A drive shaft runs inside a drone's tail boom and needs a bearing at each end of the tube.

- Boom: aluminium, 25 mm outside, 23 mm bore, cut square.
- Bearing: 6 x 13 x 5 mm. Its outer face must lie 2 mm outside the boom's end, where a gear's hub rests on its inner ring.
- The gear pushes the bearing toward the boom with 12 N and loads it sideways with 50 N, at 7,000 rpm.
- Behind the bearing the shaft thickens to 8 mm, and from 20 mm behind the bearing's outer face to 10 mm.
- Bearing and boom must be concentric, or the gears run unevenly.
- The part stays in the boom for good; the bearing may be changed.
- Required: 120 a year.

The bearing is 10 mm smaller than the boom's bore, so a turned bush of 6061-T6 fills the gap and is bonded in.

A 2 mm flange, 24.8 mm across, stops against the boom's end and so puts the bearing's face exactly where the gear needs it. The spigot behind it is 22.9 mm across and 12 mm long. It leaves 0.05 mm a side for adhesive, over about 860 mm², and carries loads of only a few tens of newtons.

The seat is 5 mm deep and 0.01 mm under the bearing's size, for a press fit with a 0.3 mm lead-in. Behind it the bore narrows to 11 mm. That shoulder takes the gear's push on the outer ring and clears the 8 mm shaft by 1.5 mm all round. The plug ends 6 mm short of the thicker part of the shaft.

The spigot is turned first. The seat is then bored with the part held on that spigot in a collet, which keeps the two concentric. In the boom, the adhesive's gap can still let the plug set up to 0.05 mm off centre. This offset does not turn with the shaft. It only changes the play between the gears' teeth, by at most 2 x 0.05 x tan 20° = 0.04 mm, which their module 1.5 teeth can bear.

The model, in FreeCAD:

```python
"""Boom plug."""

import FreeCAD as App
import Part
from FreeCAD import Vector

LEAD_IN = 0.3
PRESS = 0.01  # a bearing's seat is this much smaller than its ring
SHAFT_BEARING = (6, 13, 5)
BOOM_D, BOOM_WALL = 25, 1
PLUG_FLANGE = 2


def make_boom_plug():
    """Carries a drive shaft bearing in each end of the boom; z = 0 is its outer face."""
    _, outside, width = SHAFT_BEARING
    bore, spigot = (outside - PRESS) / 2, BOOM_D / 2 - BOOM_WALL - 0.05
    flange = BOOM_D / 2 - 0.1
    # half the section: radius, height
    points = [
        (bore, -LEAD_IN),
        (bore + LEAD_IN, 0),
        (flange - 0.3, 0),
        (flange, -0.3),
        (flange, -PLUG_FLANGE),
        (spigot, -PLUG_FLANGE),
        (spigot, -14 + 0.5),
        (spigot - 0.5, -14),
        (5.5, -14),
        (5.5, -width),
        (bore, -width),
    ]
    wire = Part.makePolygon([Vector(r, 0, z) for r, z in points + points[:1]])
    return Part.Face(wire).revolve(Vector(0, 0, 0), Vector(0, 0, 1), 360)


result = make_boom_plug()
Part.show(result)
```
